Wires pass a robot joint inside a thin steel tube, 5 mm outside and 4.5 mm inside, and the tube's free end needs a steady in the fixed guard above it. The guard is 1.2 mm thick with an 8 mm hole. Measured from its underside, the tube ends 0.3 mm up in the hole, and a spinning pulley's face lies 1.2 mm below. The tube turns slowly in the steady, up to 115° each way, and must draw out by hand once the guard is off. A 3.4 mm bundle of soft-insulated wires leaves upward and bends sharply sideways. Fifteen a year are wanted.

The steel tube turns in this piece without grease, and wires rub over its edge, so I choose acetal and turn it.

The body is 8.08 mm across, a light press in the 8 mm hole. It goes in from below up to a flange of 10 mm, so the tube can't push it out. The flange is 0.7 mm thick and leaves 0.5 mm to the pulley.

A socket of 5.13 mm, 1.2 mm deep, takes the tube's end with 0.2 mm of end float. Inside the guard's hole the socket closes by about as much as the body, 0.08 mm, which leaves the tube 0.05 mm of play. Turned to 5.05 mm, it would grip the tube by 0.03 mm once it is pressed in. A chamfer at its mouth finds the tube when the guard goes on. Above the socket the bore narrows to 4.6 mm. The press closes this too, to about 4.52 mm, which covers all but the innermost 0.01 mm of the tube's end. It then opens to 5.8 mm at the top in a 0.6 mm radius, to spare the wires a sharp corner. A 45° cone between the same diameters would still have a corner at each end.

CAD program (build123d, mm):

```python
"""Large end bush. z runs up along the tube's axis, and the guard's underside is at z = 60.45."""

from types import SimpleNamespace as Sizes
from build123d import *

LEAD_IN = 0.3
LARGE = Sizes(
    ring_d=66, ring_t=3, ring_pcd=60, ring_screws=12, ring_land=45, pad_d=38, pad_edge=0.3, spigot=2,
    bearing=(30, 55, 10), bearing_z=(3,), shoulder_to=19, cup_room=48,
    hub_shoulder=36, hub_top=16, cup_z=17, hub_screw=3, hub_pcd=22, hub_counterbore=6.4, hub_seat=12.5, dowel_r=13, nip=0.1,
    code_ring=(34, 44), code_z=(13.5, 16),
    spline_d=60, spline_w=6.5, spline_pcd=54, spline_holes=12, spline_hole=3.5, spline_screw=3, spline_z=38.4,
    ratio=120, pitch_d=43.18, boss_d=27.2, boss_bore=11, boss_pcd=19, boss_hole=3.5, boss_screw=3, clamp_t=2,
    generator_hub=18.8, generator_p=4.6, set_screw=3,
    shaft_d=8, shaft_bore=5.5, collar_d=10, input_bearing=(8, 12, 3.5), cap_t=2.5, tube=(5, 4.5),
    teeth=(40, 20), belt_w=6, belt_z=54.75, flange_t=1, pulley_boss=0, pulley_hub=(16, 7),
    motor_d=40, motor_l=32, motor_pilot=17, motor_pcd=26, motor_screw=3, motor_shaft=5, belt_over_plate=13.25,
    brake=(32, 20), encoder=(24, 9), plate=(34, 54), plate_screw=3, plate_slot=3.4, plate_span=48)
SMALL = Sizes(
    ring_d=45, ring_t=2.5, ring_pitch=0.5, ring_relief=0.9, ring_land=42, pad_d=37, pad_edge=0.1, spigot=0,
    bearing=(35, 44, 5), bearing_z=(2.5, 7.5), shoulder_d=42, shoulder_to=15.5, cup_room=29.5,
    hub_shoulder=38, hub_top=15, cup_z=5.5, hub_screw=2.5, hub_pcd=23.5, hub_counterbore=5.3, hub_seat=2.4, dowel_r=11.75, nip=0.6,
    code_ring=(36, 40), code_z=(13, 15),
    spline_d=40, spline_w=5, spline_pcd=35, spline_holes=6, spline_hole=2.9, spline_screw=2.5, spline_z=22.7,
    ratio=100, pitch_d=27.94, boss_d=17.5, boss_bore=7, boss_pcd=12.5, boss_hole=2.4, boss_screw=2, clamp_t=1.5,
    generator_hub=12.5, generator_p=3.6, set_screw=2,
    shaft_d=7, shaft_bore=4.5, collar_d=8.2, input_bearing=(7, 11, 3), cap_t=2, tube=(4, 3.5),
    teeth=(32, 16), belt_w=4, belt_z=38.8, flange_t=0.6, pulley_boss=0.5, pulley_hub=(10, 5),
    motor_d=22, motor_l=32, motor_pilot=13, motor_pcd=17, motor_screw=2, motor_shaft=3, belt_over_plate=9.2,
    brake=(22, 18), encoder=(20, 8), plate=(22, 35), plate_screw=2.5, plate_slot=3.1, plate_span=28)
CUP_RELIEF = 0.7  # between the cap and the turning cup
TUBE_GLAND = (0.8, 1.5)
END_BUSH = Sizes(wall=1.5, flange=1, flange_t=0.7, socket=1.2, play=0.05, grip=0.08, end_float=0.2, mouth=0.6)  # steadies a tube's head in the guard
GUARD = Sizes(d=32, t=1.2, gap=0.5, leg=5.5, leg_angle=60, tab=(4, 22), tie_r=18.5)  # over the large pulleys
PLATE_T = 3.04


def outline(points, radius=0):
    with BuildSketch() as sketch:
        Polygon(*points, align=None)
        if radius:
            fillet(sketch.vertices(), radius)
    return sketch.sketch


def turned(profile, plane=Plane.XY, mode=Mode.ADD, at=(0, 0)):
    """Revolves a list of (diameter, height) about the plane's normal."""
    origin = plane.from_local_coords(at)
    section = Plane(origin, x_dir=plane.x_dir, z_dir=-plane.y_dir).location * outline([(d / 2, z) for d, z in profile])
    revolve(section, Axis(origin, plane.z_dir), mode=mode)


for j in (LARGE, SMALL):
    j.bearing_top = j.bearing_z[-1] + j.bearing[2]
    j.hub_face = j.ring_t + j.spigot if j.spigot else 0
    j.cup_wall = 0.012 * j.pitch_d
    j.boss_top = j.cup_z + round(7 * j.cup_wall, 1)
    j.spline_top = j.spline_z + j.spline_w
    j.generator_top = j.spline_top - 0.3
    j.cap_under = j.spline_top + CUP_RELIEF
    j.cap_top = j.spline_top + j.cap_t
    j.motor_reach = j.belt_over_plate + PLATE_T
    j.pulley_face = j.belt_w + 1
    j.pulley_top = j.belt_z + j.pulley_face / 2 + j.flange_t
    j.tube_seat = j.tube[0] + 0.1
    j.tube_exit = j.tube[1] + 0.1
    j.tube_gland = round(j.tube[0] + 2 * TUBE_GLAND[0], 1)
    j.bush_d = j.tube[0] + 2 * END_BUSH.wall
    j.bush_z = j.pulley_top + GUARD.gap
    j.tube_top = j.bush_z + END_BUSH.socket - END_BUSH.end_float
    j.guard_under = j.bush_z + END_BUSH.flange_t
    j.guard_top = j.guard_under + GUARD.t
j = LARGE

b, top = END_BUSH, j.guard_top
socket = j.tube[0] + b.play + b.grip  # the press closes it by the grip
d, flange, floor = j.bush_d + b.grip, j.bush_d + 2 * b.flange, j.bush_z + b.socket
with BuildPart() as bush:
    turned([(socket + 2 * LEAD_IN, j.bush_z), (flange, j.bush_z), (flange, j.guard_under), (d, j.guard_under), (d, top - 0.2), (d - 0.4, top),
            (j.tube_exit, top), (j.tube_exit, floor), (socket, floor), (socket, j.bush_z + LEAD_IN)])
    fillet(bush.edges().group_by(Axis.Z)[-1].sort_by(SortBy.LENGTH)[0], b.mouth)  # the wires bend over it

result = bush.part
```
